Two folding propeller blades need a hub on top of an outrunner motor. Take the middle of the motor cap's flat top as datum, z up.

The flat is 26 mm across; outside it the cap lies 2.7 mm lower. The shaft's head, 12 mm across and 2 high, stands on it. Two M3 threads lie at x = ±9. The blades turn on 5 mm shoulder screws at x = ±22: the shoulder is 12 long, followed by 5 mm of M4. Blade roots are 6 mm thick, with an 8.5 mm end radius and straight flanks that run 11 mm out from the pivot, and lie between a 1 mm washer below and a spring washer above that needs 0.6 mm. A top plate holds the screws' upper ends and rests on the hub at z = 12.1.

The blades must stop at both ends of a 180° swing. At 6,700 rpm each pulls outward with about 1.2 kN; the pair lifts 70 N. Outdoors. 320 a year.

The blades' pull rules here, and runout would shake the aircraft, so the hub is milled from 7075-T6.

A middle block, 26.7 × 17 mm, stands up to z = 12.1 and carries the top plate. Its ends lie 0.15 mm from the round blade roots, so it also stops the blades at both ends of their swing.

The blade seats lie at z = 4.5. Each screw's shoulder enters a 5 mm pilot, 2 mm deep, so the thread isn't bent. The M4 thread needs 5 mm below that, and the arm isn't thick enough; an 11 mm round foot therefore reaches down to z = -2.5, just clear of the cap.

If the top plate took nothing, the pull would also bend the arm, as it acts at mid-blade, z = 8.5. Between foot and block the arm's section has 58.5 mm² and 102 mm⁴, and its middle lies 6.02 mm below the pull and 2.02 mm below the seat. The seat's surface would carry 1,200 / 58.5 + 1,200 × 6.02 × 2.02 / 102 = 21 + 143 = 164 MPa, about a third of the yield strength of 7075-T6.

Under the seats the arms narrow to 11 mm, which saves weight. A 12 mm recess, 2.3 deep, fits over the shaft's head and centres the hub.

CAD program (FreeCAD, mm):

```python
"""Hub. The cap's flat top, the brief's datum, lies at z = 46.5 (CAP_TOP)."""

import FreeCAD as App
import Part
from FreeCAD import Vector

M3_CLEAR = 3.4
LEAD_IN = 0.3
WAVE_GAP = 0.6  # room that a wave washer is squeezed into
CAP_TOP = 46.5
SHAFT_HEAD_D = 12
SHAFT_HEAD_H = 2
PIVOT_X = 22
HUB_W = 17
HUB_SCREW_X = 9
HUB_FOOT_Z, HUB_FOOT_D, HUB_SEAT_Z, HUB_LIP = 44, 11, 51, 1.5
BLADE_T = 6
BLADE_PIN_D = 5
BLADE_PILOT = 2
BLADE_PLAY = 0.15
BLADE_Z = HUB_SEAT_Z + 1 + BLADE_T / 2
HUB_TOP = BLADE_Z + BLADE_T / 2 + WAVE_GAP


def box(length, width, z0, z1):
    """A box centred on the z axis, from z0 to z1."""
    return Part.makeBox(length, width, z1 - z0, Vector(-length / 2, -width / 2, z0))


def cylinder(d, x, z0, z1):
    """An upright cylinder at x, from z0 to z1."""
    return Part.makeCylinder(d / 2, z1 - z0, Vector(x, 0, z0))


def slot(spacing, width, z0, z1):
    """A block with round ends, from z0 to z1."""
    x, r = spacing / 2, width / 2
    outline = Part.Wire([
        Part.LineSegment(Vector(-x, -r, z0), Vector(x, -r, z0)).toShape(),
        Part.Arc(Vector(x, -r, z0), Vector(x + r, 0, z0), Vector(x, r, z0)).toShape(),
        Part.LineSegment(Vector(x, r, z0), Vector(-x, r, z0)).toShape(),
        Part.Arc(Vector(-x, r, z0), Vector(-x - r, 0, z0), Vector(-x, -r, z0)).toShape(),
    ])
    return Part.Face(outline).extrude(Vector(0, 0, z1 - z0))


def inside_corners(shape):
    """The corners that a cutter can't reach into."""
    return [e for e in shape.Edges
            if abs(abs(e.CenterOfMass.x) - block / 2) < 0.001
            and abs(abs(e.CenterOfMass.y) - HUB_FOOT_D / 2) < 0.001]


block = 2 * PIVOT_X - HUB_W - 2 * BLADE_PLAY  # its ends stop the blades
lip_z = HUB_SEAT_Z - HUB_LIP

web = box(2 * PIVOT_X, HUB_FOOT_D, CAP_TOP, lip_z)
web = web.fuse(box(block, HUB_W, CAP_TOP, lip_z)).removeSplitter()
web = web.makeFillet(2.6, inside_corners(web))

# the feet run up to the lip and round off the web's ends
feet = [cylinder(HUB_FOOT_D, x, HUB_FOOT_Z, lip_z) for x in (-PIVOT_X, PIVOT_X)]
hub = web.multiFuse(feet + [
    slot(2 * PIVOT_X, HUB_W, lip_z, HUB_SEAT_Z),
    box(block, HUB_W, CAP_TOP, HUB_TOP),
]).removeSplitter()

for x in (-PIVOT_X, PIVOT_X):
    hub = hub.cut(cylinder(4, x, HUB_FOOT_Z, HUB_SEAT_Z))
    hub = hub.cut(cylinder(BLADE_PIN_D, x, HUB_SEAT_Z - BLADE_PILOT, HUB_SEAT_Z))
hub = hub.cut(cylinder(SHAFT_HEAD_D, 0, CAP_TOP, CAP_TOP + SHAFT_HEAD_H + 0.3))
for x in (-HUB_SCREW_X, HUB_SCREW_X):
    hub = hub.cut(cylinder(M3_CLEAR, x, CAP_TOP, HUB_TOP))

rim = [e for e in hub.Edges
       if isinstance(e.Curve, Part.Circle)
       and abs(2 * e.Curve.Radius - SHAFT_HEAD_D) < 0.001
       and abs(e.CenterOfMass.z - CAP_TOP) < 0.001]
hub = hub.makeChamfer(LEAD_IN, rim)

result = hub
Part.show(result)
```
